The rear caster of a 5 kg weeding robot swivels about a vertical 8 mm spindle, and this part holds the spindle's two 8 x 22 x 7 ball bearings in the deck. The deck is 3.04 mm thick, with a 30.3 mm hole on the swivel axis and four 4.5 mm holes on a 40 mm circle; the spindle's collar meets the lower bearing 30 mm below the deck's underside, and a 24.2 mm sleeve separates the inner rings, which a nut clamps without squeezing the outer ones. A jolt pushes up with 57 N at the caster wheel, 50 mm off the axis. Twenty a year are needed, for damp, dusty houses.

What matters is two bearing seats in line and well apart. Turned from 6061 bar, the block is 38 mm long, 30 mm below the deck's underside and 8 mm above, with a 7 mm deep seat at each end. The bearings' middles are 31.2 mm apart, so the jolt loads each with 57 x 50 / 31.2 = 91 N.

The 30 mm body centres itself in the deck's hole. A 50 mm flange, 6 mm thick, lies under the deck, so the caster's load presses it upward and the four M4 screws into it keep it there and stop it tipping.

The seats are bored 21.99 mm for a light press. A 19 mm bore between them leaves shoulders for the outer rings only. These are 24 mm apart, 0.2 mm less than the sleeve, so the upper bearing stands off its shoulder and the nut cannot squeeze the outer rings.

The model, in CadQuery:

```python
"""Swivel block."""

import cadquery as cq

B608 = (8, 22, 7, 12.5)
LEAD_IN = 0.5
TIGHT = 0.01
BLOCK_D, BLOCK_FLANGE_D, BLOCK_FLANGE_T, BLOCK_BELOW, BLOCK_ABOVE, BLOCK_PCD, SHOULDER_D = 30, 50, 6, 30, 8, 40, 19

flange = (
    cq.Workplane("XY")
    .circle(BLOCK_FLANGE_D / 2)
    .extrude(-BLOCK_FLANGE_T)
    .edges("%CIRCLE")
    .chamfer(LEAD_IN)
    .faces(">Z")
    .workplane()
    .polarArray(BLOCK_PCD / 2, 45, 360, 4)
    .hole(4)
)

block = (
    cq.Workplane("XY")
    .workplane(offset=-BLOCK_BELOW)
    .circle(BLOCK_D / 2)
    .extrude(BLOCK_BELOW + BLOCK_ABOVE)
    .union(flange)
    .faces(">Z")
    .workplane(origin=(0, 0, 0))
    .hole(SHOULDER_D)
    .faces(">Z")
    .workplane(origin=(0, 0, 0))
    .hole(B608[1] - TIGHT, B608[2])
    .faces("<Z")
    .workplane(origin=(0, 0, 0))
    .hole(B608[1] - TIGHT, B608[2])
    .faces("<Z or >Z")
    .edges()
    .chamfer(LEAD_IN)
)

result = block
```
